- Job: hold the fixed axle of a hub-motor wheel and slide up and down with it, 10 mm each way, in a mobile robot's base.
- Datum: axle centre line, at the plane of the guides.
- Guides: two upright 12 mm shafts, 45 to each side of the axle. Bought ball bushings, 21 outside and 57 long, run on them.
- Axle: 16 across with level flats 14 apart. Its shoulder bears 15 outboard of the guide plane and its end lies 17 inboard.
- The wheel's middle is 40 outboard.
- Below: rubber buffers whose tops lie 37 under the axle at mid travel; they end the droop.
- Above: a 24 mm coil spring round each guide, on a seat with a 21 mm spigot, 4 long.
- Loads: 133 N upward at the wheel, 10 N m of peak motor torque about the axle.
- The axle must come out for wheel changes.
- 1,200 a year.

The guides must stay parallel while 133 N × 40 mm = 5.3 N m tries to cock the slide. That asks for two accurate bores in one stiff block, so I mill it from aluminium, with outline, axle seat and both bores in one set-up.

The block is 30 × 120 × 61 mm. Thirty fills the room up to the axle's shoulder and leaves 4.5 mm of wall round each 21 mm bore. The height is the 57 mm bushing plus the 4 mm spigot of the spring seat, which shares the bore. The underside lies 27 mm below the axle, so it meets the buffers after exactly 10 mm.

The axle drops into an open slot, 16.1 mm wide, and rests on its lower flat. The middle is cut down so that a separate cap can press on the upper flat. The step lies 0.5 mm below that flat, so the cap's two M6 screws squeeze the axle and not the block. The flats then carry the motor's torque.

CAD program (CadQuery, mm):

```python
"""Carrier. Its origin lies in the middle of the underside, 27 below the axle's centre line; X runs along the axle and Z up.
AXLE_Z and CARRIER_Z are heights of axle and underside above the floor, at mid travel."""

import math
import cadquery as cq

WHEEL_D = 140
AXLE_D = 16
AXLE_FLATS = 14
AXLE_Z = WHEEL_D / 2
GUIDE_Y = 45
CARRIER, CARRIER_R, CARRIER_Z, CAP_STEP = (30, 120, 61), 6, 43, 52
CLAMP_Y = 16
BUSH_D = 21
LOW = (True, True, False)


def tan(degrees):
    return math.tan(math.radians(degrees))


def blind(d, depth, core, drilled):
    """Cutter for a blind hole under the origin, with the drill's point; a thread lies on a deeper core hole."""
    return (
        cq.Workplane("XZ")
        .polyline([
            (0, 0),
            (d / 2, 0),
            (d / 2, -depth),
            (core / 2, -depth),
            (core / 2, -drilled),
            (0, -drilled - core / 2 * tan(31)),
        ])
        .close()
        .revolve(360, (0, 0, 0), (0, 1, 0))
    )


END_THREAD = (6, 14, 5, 18)  # thread, its depth, core hole, its depth
AXLE_SEAT = AXLE_Z - AXLE_FLATS / 2 - CARRIER_Z
CAP_SEAT = AXLE_SEAT + AXLE_FLATS - 0.5
CLAMP_SPOTS = [(0, -CLAMP_Y), (0, CLAMP_Y)]
BUSH_SPOTS, BUSH_SEAT = [(0, -GUIDE_Y), (0, GUIDE_Y)], BUSH_D - 0.02

cap_step = cq.Workplane(origin=(0, 0, CAP_SEAT)).box(CARRIER[0], CAP_STEP, CARRIER[2], centered=LOW)
axle_slot = cq.Workplane(origin=(0, 0, AXLE_SEAT)).box(CARRIER[0], AXLE_D + 0.1, CARRIER[2], centered=LOW)

result = (
    cq.Workplane()
    .box(*CARRIER, centered=LOW)
    .edges("|Z")
    .fillet(CARRIER_R)
    .cut(cap_step)
    .cut(axle_slot)
    .faces("<Z")
    .workplane(origin=(0, 0, 0))
    .pushPoints(BUSH_SPOTS)
    .hole(BUSH_SEAT)
)
for x, y in CLAMP_SPOTS:
    result = result.cut(blind(*END_THREAD).translate((x, y, CAP_SEAT)))
```
